This part closes the left end of a 30 mm air cylinder and brings the air in and out. Measure from the centre of its joint face, outward positive.

The cylinder body is 40 mm square. Its bore has a lead-in chamfer 1 mm long, and four M5 threads sit on a 28 mm square. At the end of its stroke the piston's crown comes to −4.6, and a 9.4 mm screw head at its centre stands 0.4 further out.

An M5 speed controller screws in from above. Its axis is at +5.5, and its 8.2 mm gasket seats 19.5 above the bore's axis. Nothing may reach beyond +17 or outside the body's square.

Pressure is 1.0 MPa, which pushes the cover off with 707 N. Temperature runs from 0 to 60 °C. Yearly need: 5,000.

The air has to turn from a port on top into the cylinder's end, inside a thin plate. A die casting in A380 gives me that hollow and the ribs in one shot. The plate is 10.5 mm thick.

A rib of 4.5 mm radius runs in from the port and leaves 2 mm of metal round the M5 thread. A 2.5 mm drilling leads through it into a cored dome.

The spigot is turned to 29.95 mm and is 4 mm long, so the piston stays 0.6 mm away. Its groove, 27.6 mm across and 2 mm wide, takes a 27 × 1.5 O-ring and starts 1 mm in, where the bore's chamfer ends.

Each screw carries only 707/4 = 177 N. Counterbores 6.8 mm deep sink the M5 heads and their spring washers below the face. One side also has a plain blind hole, 4.2 mm across.

The part in FreeCAD (millimetres):

```python
"""Left cover."""

import FreeCAD as App
import Part
from FreeCAD import Vector
from math import atan2, cos, degrees, radians, sin, sqrt, tan

TAP_DRILL = {3: 2.5, 4: 3.3, 5: 4.2}
DRILL_POINT = 140
BODY_SIDE = 40
BORE = 30  # H9 once anodised
COVER_SQUARE = 28
MOUTH = 0.2  # chamfer outside a thread's major diameter
LEAD_IN = 0.3
HALF = BODY_SIDE / 2
STOCK = 0.4
DRAFT_OUT, DRAFT_IN = 1.5, 3
CAST_FILLET = 0.5
COVER_THICK, COVER_SIDE, COVER_CORNER_D, COVER_BLEND = 10.5, 39.8, 52.4, 3
WELL_SIDE, WELL_DEPTH = 34.4, 7
DISC_D, COVER_EDGE = 17.8, 0.3
BOSS_D, COUNTERBORE_D, COUNTERBORE_DEPTH, BOLT_HOLE = 12, 9.3, 6.8, 5.5
PORT_Z, PORT_RIB_R = 5.5, 4.5
WEB_WIDTH, WEB_TOP = 2, 8
SPIGOT_D, SPIGOT_LENGTH = BORE - 0.05, 4
GASKET_GROOVE_D, GASKET_GROOVE_WIDTH = 27.6, 2
HOLLOW_D, DOME_D, DOME_TOP = 24, 13.5, 8
PORT_FACE, PORT_SPOT_D = 19.5, 9  # air port, M5 (ISO 16030)
PORT_THREAD, PORT_DRILL, PORT_PASSAGE = 5, 7, 2.5
SIDE_HOLE_D, SIDE_HOLE_DEPTH = 4.2, 5  # blind

ORIGIN, UP = Vector(0, 0, 0), Vector(0, 0, 1)


def revolved(*points):
    """A closed outline of (radius, z) points, revolved about Z."""
    outline = [Vector(r, 0, z) for r, z in points]
    return Part.Face(Part.makePolygon(outline + outline[:1])).revolve(ORIGIN, UP, 360)


def drilled(d, depth):
    """The room of a drilled hole that runs from z = 0 down, with the drill's point."""
    r = d / 2
    return revolved((0, 1), (r, 1), (r, -depth), (0, -depth - r / tan(radians(DRILL_POINT / 2))))


def tapped(size, thread, depth):
    """The room of a tapped hole: the thread at its major diameter, and the tap drill's hole beyond it."""
    r, core = size / 2, TAP_DRILL[size] / 2
    return revolved((0, 1), (r + MOUTH, 1), (r + MOUTH, 0), (r, -MOUTH), (r, -thread), (core, -thread), (core, -depth),
                    (0, -depth - core / tan(radians(DRILL_POINT / 2))))


def square_of(side, z):
    """A square wire, centred on Z."""
    points = [Vector(sx * side / 2, sy * side / 2, z) for sx, sy in ((1, 1), (-1, 1), (-1, -1), (1, -1))]
    return Part.makePolygon(points + points[:1])


def at_bolts(shape):
    """Copies of a shape at the four bolts, each turned a quarter from the last."""
    first = shape.translated(Vector(COVER_SQUARE / 2, COVER_SQUARE / 2, 0))
    return [first.rotated(ORIGIN, UP, angle) for angle in (0, 90, 180, 270)]


def drafted(d, z0, z1, draft, rounded=0):
    """A round boss or core that is d across at z1, its free end, and widens toward z0."""
    part = revolved((0, z0), (d / 2 + abs(z1 - z0) * tan(radians(draft)), z0), (d / 2, z1), (0, z1))
    if rounded:
        circles = [e for e in part.Edges if not e.Degenerated and type(e.Curve) == Part.Circle]
        part = part.makeFillet(rounded, [min(circles, key=lambda e: e.Curve.Radius)])
    return part


def cover_rib(r, axis_z, floor):
    """A rib with a half-round back, along Y."""
    a = radians(DRAFT_IN)
    x, z = r * cos(a), axis_z + r * sin(a)
    foot = x + (z - floor) * tan(a)
    sides = Part.makePolygon([Vector(-x, -HALF, z), Vector(-foot, -HALF, floor), Vector(foot, -HALF, floor), Vector(x, -HALF, z)])
    back = Part.Arc(Vector(x, -HALF, z), Vector(0, -HALF, axis_z + r), Vector(-x, -HALF, z)).toShape()
    return Part.Face(Part.Wire(sides.Edges + [back])).extrude(Vector(0, 2 * HALF, 0))


def cover_outline(inset, z):
    """The cover's square with its corners cut round and blended, drawn in by inset."""
    side, corner, blend = COVER_SIDE / 2 - inset, COVER_CORNER_D / 2 - inset, COVER_BLEND - inset
    # centre of the blend between a side and a corner
    cx = COVER_SIDE / 2 - COVER_BLEND
    cy = sqrt((COVER_CORNER_D / 2 - COVER_BLEND) ** 2 - cx ** 2)
    a = degrees(atan2(cy, cx))
    edges = []
    for angle in (0, 90, 180, 270):
        turn = App.Rotation(UP, angle)
        edges += [
            Part.makeCircle(blend, turn.multVec(Vector(cx, cy, z)), UP, angle, angle + a),
            Part.makeCircle(corner, Vector(0, 0, z), UP, angle + a, angle + 90 - a),
            Part.makeCircle(blend, turn.multVec(Vector(cy, cx, z)), UP, angle + 90 - a, angle + 90),
            Part.makeLine(turn.multVec(Vector(cy, side, z)), turn.multVec(Vector(-cy, side, z))),
        ]
    return Part.Wire(edges)


def cover_casting():
    """One die casting serves both covers. It has stock on the joint face and the spigot."""
    floor, seat = COVER_THICK - WELL_DEPTH, COVER_THICK - COUNTERBORE_DEPTH

    # the bosses take up the corners of the well
    floor_side = WELL_SIDE - 2 * WELL_DEPTH * tan(radians(DRAFT_IN))
    well = Part.makeLoft([square_of(floor_side, floor), square_of(WELL_SIDE, COVER_THICK)], True, True)
    well = well.cut(drafted(DISC_D, floor, COVER_THICK, DRAFT_IN))
    for boss in at_bolts(drafted(BOSS_D, floor, COVER_THICK, DRAFT_IN)):
        well = well.cut(boss)
    port_rib = cover_rib(PORT_RIB_R, PORT_Z, floor - 1)
    web = cover_rib(WEB_WIDTH / 2, WEB_TOP - WEB_WIDTH / 2, floor - 1)
    for angle in (0, 90):
        well = well.cut(port_rib.rotated(ORIGIN, UP, angle))
        well = well.cut(web.rotated(ORIGIN, UP, angle + 45))
    # all but the mouth and the straight edges along the ribs' backs
    inside = [e for e in well.Edges
              if e.CenterOfMass.z < COVER_THICK - 0.01
              and not (type(e.Curve) == Part.Line and e.CenterOfMass.z > PORT_Z)]
    well = well.makeFillet(CAST_FILLET, inside)

    inset = (COVER_THICK + STOCK) * tan(radians(DRAFT_OUT))
    casting = Part.makeLoft([cover_outline(0, -STOCK), cover_outline(inset, COVER_THICK)], True, True)
    casting = casting.makeFillet(COVER_EDGE, [e for e in casting.Edges if e.CenterOfMass.z > COVER_THICK - 0.01])
    casting = casting.cut(well)
    disc_edge = [e for e in casting.Edges
                 if not e.Degenerated
                 and e.CenterOfMass.z > COVER_THICK - 0.01
                 and type(e.Curve) == Part.Circle
                 and abs(e.Curve.Radius - DISC_D / 2) < 0.01]
    casting = casting.makeFillet(CAST_FILLET, disc_edge)
    casting = casting.fuse(drafted(SPIGOT_D + 2 * STOCK, -STOCK, -SPIGOT_LENGTH, DRAFT_IN))
    casting = casting.cut(drafted(HOLLOW_D, -SPIGOT_LENGTH, 0, 5, 1))
    casting = casting.cut(drafted(DOME_D, 0, DOME_TOP, DRAFT_IN + 1, 1))
    for counterbore in at_bolts(drafted(COUNTERBORE_D, COVER_THICK, seat, 2)):
        casting = casting.cut(counterbore)
    for bolt_hole in at_bolts(drafted(BOLT_HOLE, seat, -STOCK, DRAFT_IN)):
        casting = casting.cut(bolt_hole)
    return casting


def spigot_outline():
    """The turned side of a cover as (radius, z), from the spigot's end to the joint face."""
    r, groove_r = SPIGOT_D / 2, GASKET_GROOVE_D / 2
    near, far = (-(SPIGOT_LENGTH + s * GASKET_GROOVE_WIDTH) / 2 for s in (1, -1))
    return [(r - LEAD_IN, -SPIGOT_LENGTH), (r, LEAD_IN - SPIGOT_LENGTH), (r, near), (groove_r, near), (groove_r, far), (r, far), (r, 0)]


front = 1

part = cover_casting()
part = part.cut(revolved(*spigot_outline(), (BODY_SIDE, 0), (BODY_SIDE, -SPIGOT_LENGTH)))

port = App.Placement(Vector(0, PORT_FACE, PORT_Z), App.Rotation(UP, Vector(0, 1, 0)))
for tool in (
    Part.makeCylinder(PORT_SPOT_D / 2, 1),
    tapped(5, PORT_THREAD, PORT_DRILL),
    drilled(PORT_PASSAGE, PORT_FACE - DOME_D / 2 + 1),
):
    part = part.cut(tool.transformed(port.toMatrix()))

side = App.Placement(Vector(front * PORT_FACE, 0, PORT_Z), App.Rotation(UP, Vector(front, 0, 0)))
part = part.cut(drilled(SIDE_HOLE_D, SIDE_HOLE_DEPTH).transformed(side.toMatrix()))

result = part
Part.show(result)
```
